At two rounded corners of a transport vehicle a closing piece is needed below the laser scanner's view. Origin: centre of the corner's arc, on top of the frame plate. The corner points toward −x, −y.

- Side skirt ends at x = 0, end panel at y = 0. Their outer faces run into an arc of 77 mm radius.
- Both have a ledge 33 mm up, 44 mm deep on the skirt and 40 mm on the panel, with open ends that should be closed.
- Above 33 mm all must stay clear for the laser. The scanner's tip hangs at (−54, −58), 31 mm up.
- Frame plate: 4 mm thick, edge radius 71 mm, M4 threads at (25, −20) and (1, 4).
- A bolt head at (−27, −38) rises 7 mm.
- A caster swivels below, up to −25 mm.
- Light knocks only, indoors. 240 a year.

The shape joins a round wall, a floor, two upright cheeks and an offset foot. At 240 a year it would hardly repay a mould, so I print it in PA12 powder, which needs no draft or supports, and paint it.

The outer wall follows the 77 mm arc, 2.5 mm thick, from 20 mm below the plate's top to 12 mm above. It hides the plate's edge and stays clear of the caster. The floor's top at 12 mm leaves 19 mm under the scanner. Its underside at 9.5 mm passes over the bolt head by 2.5 mm.

Two cheeks rise from the floor to 33 mm, level with the ledges, and close their open ends without entering the laser's view. I leave 1 mm to skirt and panel, since sheet metal and prints both vary.

Both screws lie outside the visible corner. A 5 mm thick foot reaches back to them, inward of both ledges, and a 6 mm web ties it to the floor.

The part in OpenSCAD (millimetres):

```openscad
// Scanner tray. Fills a rounded corner below the scanning plane; its cheeks close the ends of the ledges.
//
// z = 0 is the ground, 170 below the frame plate's top. The tray is built toward +x and mirrored at the end.

$fn = 96;
EPS = 0.01;

BODY_X = 405;
BODY_Y = 262;
LEDGE_Z = 203;
WALL_X = 365;
WALL_Y = 218;
CORNER_R = 77;
CORNER_Z = 150;
TRAY_Z = 182;
GAP = 1;
PRINT_WALL = 2.5;
SKIRT_HALF = BODY_X - CORNER_R;
PANEL_HALF = BODY_Y - CORNER_R;
TRAY_SCREW = 12;
TRAY_FOOT = 5;
CASTER_X = 315;
CASTER_Y = 193;
CASTER_H = 160;
PAD_T = 6;
PLATE_T = 4;
PLATE_Z = CASTER_H + PAD_T;
FLOOR_Z = PLATE_Z + PLATE_T;
CLEAR = 4.5;  // M4, ISO 273
SIDES = [-1, 1];

TRAY_SCREWS = [for (s = SIDES) [CASTER_X - SKIRT_HALF + s * TRAY_SCREW, PANEL_HALF - CASTER_Y + s * TRAY_SCREW]];

module corner_disc() {
    circle(CORNER_R, $fn = 360);
}

// The quarter of the disc toward +x and -y.
module corner() {
    intersection() {
        corner_disc();
        translate([GAP, -GAP - CORNER_R]) square(CORNER_R);
    }
}

// The round wall of a corner piece, about the corner's centre, toward +x and -y.
module corner_rim(height) {
    translate([0, 0, CORNER_Z])
        linear_extrude(height - CORNER_Z)
            difference() {
                corner();
                circle(CORNER_R - PRINT_WALL, $fn = 360);
            }
}

module cheeks() {
    translate([0, 0, TRAY_Z - EPS])
        linear_extrude(LEDGE_Z - TRAY_Z + EPS)
            intersection() {
                corner_disc();
                union() {
                    translate([GAP, -CORNER_R])
                        square([PRINT_WALL, BODY_Y - WALL_Y]);
                    translate([CORNER_R - (BODY_X - WALL_X), -GAP - PRINT_WALL])
                        square([BODY_X - WALL_X, PRINT_WALL]);
                }
            }
}

// The screwed foot; its corner under the tray stays sharp.
module foot() {
    a = TRAY_SCREWS[0];
    b = TRAY_SCREWS[1];
    r = 5;
    translate([0, 0, FLOOR_Z])
        difference() {
            linear_extrude(TRAY_FOOT) {
                offset(r = r) offset(delta = -r)
                    polygon([
                        [a.x - 7, a.y - 7],
                        [9, a.y - 7],
                        [9, b.y + 7],
                        [b.x - 7, b.y + 7],
                        [a.x - 7, a.y + 5]
                    ]);
                translate([9 - r, a.y - 7]) square(r);
            }
            for (p = TRAY_SCREWS)
                translate([p.x, p.y, -EPS])
                    cylinder(d = CLEAR, h = TRAY_FOOT + 2 * EPS);
        }
}

// Joins the foot to the underside of the tray.
module web() {
    y = TRAY_SCREWS[0].y - 7;
    translate([GAP + 2, y, FLOOR_Z])
        cube([9 - GAP - 2, -GAP - y, TRAY_Z - PRINT_WALL - FLOOR_Z + EPS]);
}

mirror([1, 0, 0])
    union() {
        translate([0, 0, TRAY_Z - PRINT_WALL])
            linear_extrude(PRINT_WALL)
                corner();
        corner_rim(TRAY_Z);
        cheeks();
        foot();
        web();
    }
```
